The user sets a torch's flame with this knob, often with wet or greasy fingers. Distances are from the housing's rear face, positive outwards.

- It presses onto a brass spindle, 4.5 mm across, with a knurl whose crests stand 0.15 mm high. The spindle ends at +7.4 mm.
- The housing has a 10.2 mm opening round the spindle. Inside it the valve's metal barrel ends at −2.6 mm.
- The spindle moves 1.25 mm outwards over 2.5 turns. In the shut position nothing but the valve's seat may stop it.
- Torque: 0.3 N m either way.
- The user should be able to see how far it has turned.
- The whole torch may be 200 mm long, and the housing's rear face lies 155 mm from its front end.
- Yearly need: 300,000, at low cost.

Grip, a sure press fit and a cheap mould decide the shape. It is ABS, injection moulded along its own axis. The outside tapers from a bead 24.6 mm across to a rounded tip, which gives draft. Seven flutes, 0.7 mm deep, run out at the tip so the tool pulls straight off. At the bead, 0.3 N m needs only about 25 N at the fingers.

The knob is 21.4 mm long and hollow, to avoid a thick lump that would sink. A central hub carries the spindle. It reaches 2.5 mm ahead of the skirt, into the housing's opening, so the spindle gets 9 mm of bore.

That bore is 4.48 mm, only 0.02 mm under the spindle: the knurl's crests bite in and the hub is hardly stretched. A step in the bore meets the spindle's chamfered end and sets the depth, leaving at least 0.8 mm between skirt and housing when shut. A small raised pip between two flutes shows the turn.

The part in FreeCAD (millimetres):

```python
"""Knob, drawn with X outwards from the skirt's edge, which lies 0.9 mm outside the housing's rear face when shut.

KNOB_X, HUB_X and SPINDLE_END are measured from the cartridge's axis, 32.6 mm ahead of that face.
"""

import math

import FreeCAD as App
import Part
from FreeCAD import Vector

STEM_D = 4.5
SPINDLE_END = 40
KNOB_X, KNOB_L, KNOB_WALL = 33.5, 21.4, 2  # clear of the shells, so that the needle always reaches its seat
KNOB_ARC = [(2.4, 11.7), (12, 10.7), (KNOB_L, 7)]
KNOB_BEAD_R, KNOB_TIP_R = 12.3, 3
FLUTES, FLUTE_R, FLUTE_DEEP = 7, 2.4, 0.7
PIP, PIP_ANGLE = (2.4, 0.7, 0.6), 2.5 * 360 / FLUTES  # index mark between two flutes
HUB_D, HUB_X, HUB_GRIP = 8.2, 31, 0.02  # the knurl's crests bite into the bore, which is hardly stretched

ORIGIN, AXIS = Vector(0, 0, 0), Vector(1, 0, 0)


def arc(*points):
    """An arc through three (station, radius) points."""
    return Part.Arc(*[Vector(x, 0, r) for x, r in points]).toShape()


def round_body(*points):
    """A solid of revolution through (station, radius) points; the outline closes along the axis."""
    points = [(points[0][0], 0), *points, (points[-1][0], 0), (points[0][0], 0)]
    outline = Part.makePolygon([Vector(x, 0, r) for x, r in points])
    return Part.Face(outline).revolve(ORIGIN, AXIS, 360)


(x0, r0), (x1, r1), (x2, r2) = KNOB_ARC
hub, lift = HUB_X - KNOB_X, FLUTE_R - FLUTE_DEEP

path = arc((x0 - 0.1, r0 + lift), (x1, r1 + lift), (x2 + 2, r2 - 1 + lift))
start = path.FirstParameter
circle = Part.makeCircle(FLUTE_R, path.valueAt(start), path.tangentAt(start))
flute = Part.Wire([path]).makePipeShell([Part.Wire([circle])], True, False)
inner_end = min(flute.Edges, key=lambda edge: edge.CenterOfMass.x)
flute = flute.makeFillet(0.9 * FLUTE_R, [inner_end])

# the tip's rounding touches both the arc and the flat end
crown = arc(*KNOB_ARC).Curve
centre = crown.Center
tip_x = x2 - KNOB_TIP_R
tip_r = centre.z + math.sqrt((crown.Radius - KNOB_TIP_R) ** 2 - (tip_x - centre.x) ** 2)
tip = Vector(tip_x, 0, tip_r)
outward = (tip - centre).normalize()
tip_start = tip + outward * KNOB_TIP_R
tip_middle = tip + (outward + AXIS).normalize() * KNOB_TIP_R
tip_end = Vector(x2, 0, tip_r)

side = Part.Wire(
    [
        arc((0, r0), (x0 / 2, KNOB_BEAD_R), (x0, r0)),
        Part.Arc(Vector(x0, 0, r0), Vector(x1, 0, r1), tip_start).toShape(),
        Part.Arc(tip_start, tip_middle, tip_end).toShape(),
        Part.LineSegment(tip_end, Vector(x2, 0, 0)).toShape(),
        Part.LineSegment(Vector(x2, 0, 0), ORIGIN).toShape(),
        Part.LineSegment(ORIGIN, Vector(0, 0, r0)).toShape(),
    ]
)
knob = Part.Face(side).revolve(ORIGIN, AXIS, 360)
for k in range(FLUTES):
    knob = knob.cut(flute.rotated(ORIGIN, AXIS, k * 360 / FLUTES))

pip = Part.makeBox(*PIP, Vector(x0 - PIP[0] / 2, -PIP[1] / 2, r0 - PIP[2] / 2)).rotated(ORIGIN, AXIS, PIP_ANGLE)
bore, end = (STEM_D - HUB_GRIP) / 2, SPINDLE_END - KNOB_X
knob = (
    knob.fuse(pip)
    .cut(round_body((0, r0 - KNOB_WALL + 0.3), (x1, r1 - KNOB_WALL - 0.2), (x2 - KNOB_WALL, r2 - KNOB_WALL + 0.5)))
    .fuse(round_body((hub, HUB_D / 2 - 0.2), (x2 - 1, HUB_D / 2 + 0.1)))
    .cut(round_body((hub, bore + 0.3), (hub + 1, bore), (end, bore), (end, bore - 0.3), (x2 - KNOB_WALL, bore - 0.5)))
)

result = knob
Part.show(result)
```
